Where the mains cable enters a valve actuator's plastic module, one part must seal the opening, guard the cable against bending and take a 100 N pull, so that none reaches the cores. Datum: the cable's axis and the outer face of the module's end wall.

- Cable: 8 mm PVC jacket, three cores that go on to a circuit board, whose edge is 18 mm inside the wall.
- Opening: 25.4 wide, centred on the cable. Its sill is 12 below the axis, in a wall 3.4 thick.
- From 6 below the axis upwards the wall belongs to the cover and is 2.2 thick. The opening runs out through the cover's top, 15 above the axis, and 16.3 inward.
- The cover is lowered on last.

Splashing water, -30 to 50 °C. 10,000 a year.

One soft part can seal, grip and bend, so I mould TPU straight onto the jacket. The bond is 36.5 mm long: 100 N over π x 8 x 36.5 mm² is 0.11 MPa.

The pull then has to reach the module. A rib on each flank stands out 2 mm and catches behind the cover's wall, and a groove in the foot straddles the sill. The cap is 26 mm wide in a 25.4 mm opening, so it is squeezed 0.3 mm on each side, and by the same amount on the sill. That makes the seal. It also fills the opening in the cover's top.

Inside, the cap is a box with 3 mm side walls, open towards the board. The jacket ends 6.5 mm inside it and the cores run on freely. Outside, a boot tapers from 15 to 12 mm, with four grooves near its tip so that the cable bends gradually.

The part in FreeCAD (millimetres):

```python
"""Cable cap.

The cable's axis runs along x at y = 14.5, z = 81, with z up. The outer face of
the module's end wall is at x = -141, and the module lies on its +x side.
"""

import math

import FreeCAD as App
import Part
from FreeCAD import Vector

DECK_Z = 55
MOD_X = (-141, -46.5)
SEAM_Z = 75
MOD_TOP = 96
SKIN = 2.2
BASE_WALL = 3.4
CAP_X, CAP_Y, CAP_W, CAP_Z, CAP_WALL = (-149.5, -124.5), 14.5, 26, (67, 98), 3
SILL_Z = CAP_Z[0] + 2
CABLE_D, CABLE_X, CABLE_Z, BOOT_X, BOOT_D = 8, (-213, -140), 81, -183, (12, 15)

XZ = App.Placement(Vector(), App.Rotation(Vector(1, 0, 0), 90))  # normal -y
YZ = App.Placement(Vector(), App.Rotation(Vector(1, 1, 1), 120))  # normal +x


def outline(corners, z=0):
    """A closed wire of (x, y) or (x, y, radius) corners."""
    points = [Vector(c[0], c[1], z) for c in corners]
    arcs, ends = [], []
    for i, (x, y, *radius) in enumerate(corners):
        p = points[i]
        if radius and radius[0]:
            r = radius[0]
            u = (points[i - 1] - p).normalize()
            v = (points[(i + 1) % len(points)] - p).normalize()
            half = u.getAngle(v) / 2
            start, end = p + u * (r / math.tan(half)), p + v * (r / math.tan(half))
            middle = p + (u + v).normalize() * (r / math.sin(half) - r)
            arcs.append(Part.Arc(start, middle, end).toShape())
            ends.append((start, end))
        else:
            arcs.append(None)
            ends.append((p, p))
    edges = []
    for i, arc in enumerate(arcs):
        if arc:
            edges.append(arc)
        edges.append(Part.LineSegment(ends[i][1], ends[(i + 1) % len(ends)][0]).toShape())
    return Part.Wire(edges)


def rectangle(xs, ys, z, radius=0, inset=0):
    x0, x1 = xs[0] + inset, xs[1] - inset
    y0, y1 = ys[0] + inset, ys[1] - inset
    r = radius - inset if radius else 0
    return outline([(x0, y0, r), (x1, y0, r), (x1, y1, r), (x0, y1, r)], z)


def prism(xs, ys, z0, z1, draft, plane, radius=0):
    """A rectangular prism from z0 to z1, up or down, narrowing by the draft."""
    inset = abs(z1 - z0) * math.tan(math.radians(draft))
    wires = [rectangle(xs, ys, z0, radius), rectangle(xs, ys, z1, radius, inset)]
    return Part.makeLoft(wires, True, True).transformed(plane.toMatrix())


def turned(profile, place):
    """Revolves (r, z) corners about z."""
    face = Part.Face(outline(profile)).transformed(XZ.toMatrix())
    return face.revolve(Vector(0, 0, 0), Vector(0, 0, 1), 360).transformed(place.toMatrix())


def cap_room():
    half = CAP_W / 2 - CAP_WALL
    return prism((CAP_Y - half, CAP_Y + half), (CAP_Z[0] + CAP_WALL, CAP_Z[1] - 4.5), CAP_X[1] + 1, CAP_X[0] + CAP_WALL, 1, YZ, 2)


along = App.Placement(Vector(0, CAP_Y, CABLE_Z), App.Rotation(Vector(0, 1, 0), 90))

halves = [prism(CAP_X, CAP_Z, -CAP_Y, -CAP_Y + side * CAP_W / 2, 1, XZ, 1.5) for side in (1, -1)]
cap = halves[0].fuse(halves[1]).removeSplitter()
cap = cap.makeFillet(1, [e for e in cap.Edges if abs(abs(e.CenterOfMass.y - CAP_Y) - CAP_W / 2) < 0.01])

for side in (1, -1):  # ribs that catch behind the cover's wall, and a groove over the base's sill
    flank = -CAP_Y + side * CAP_W / 2
    rib = prism((MOD_X[0] + SKIN + 0.4, MOD_X[0] + SKIN + 3), (SEAM_Z + 0.3, MOD_TOP - SKIN - 0.3), flank - side / 2, flank + 2 * side, 1, XZ)
    groove = prism((MOD_X[0] - 0.3, MOD_X[0] + BASE_WALL + 0.5), (DECK_Z, SILL_Z - 0.3), flank, -CAP_Y, 1, XZ)
    cap = cap.fuse(rib).cut(groove)

boot = turned([(0, BOOT_X), (BOOT_D[0] / 2, BOOT_X, 1), (BOOT_D[1] / 2, CAP_X[0] - 2, 4), (BOOT_D[1] / 2 + 3.5, CAP_X[0] + 0.5), (0, CAP_X[0] + 0.5)], along)
for k in range(4):
    x, root = BOOT_X + 3 + 3 * k, BOOT_D[0] / 2 - 0.6 + 0.15 * k
    boot = boot.cut(turned([(root, x), (BOOT_D[1] / 2, x - 0.1), (BOOT_D[1] / 2, x + 1.2), (root, x + 1.1)], along))
cap = cap.fuse(boot).removeSplitter()

cap = cap.cut(cap_room())
cap = cap.cut(Part.makeCylinder(CABLE_D / 2, CABLE_X[1] - CABLE_X[0], Vector(CABLE_X[0], CAP_Y, CABLE_Z), Vector(1, 0, 0)))

result = cap.removeSplitter()
Part.show(result)
```
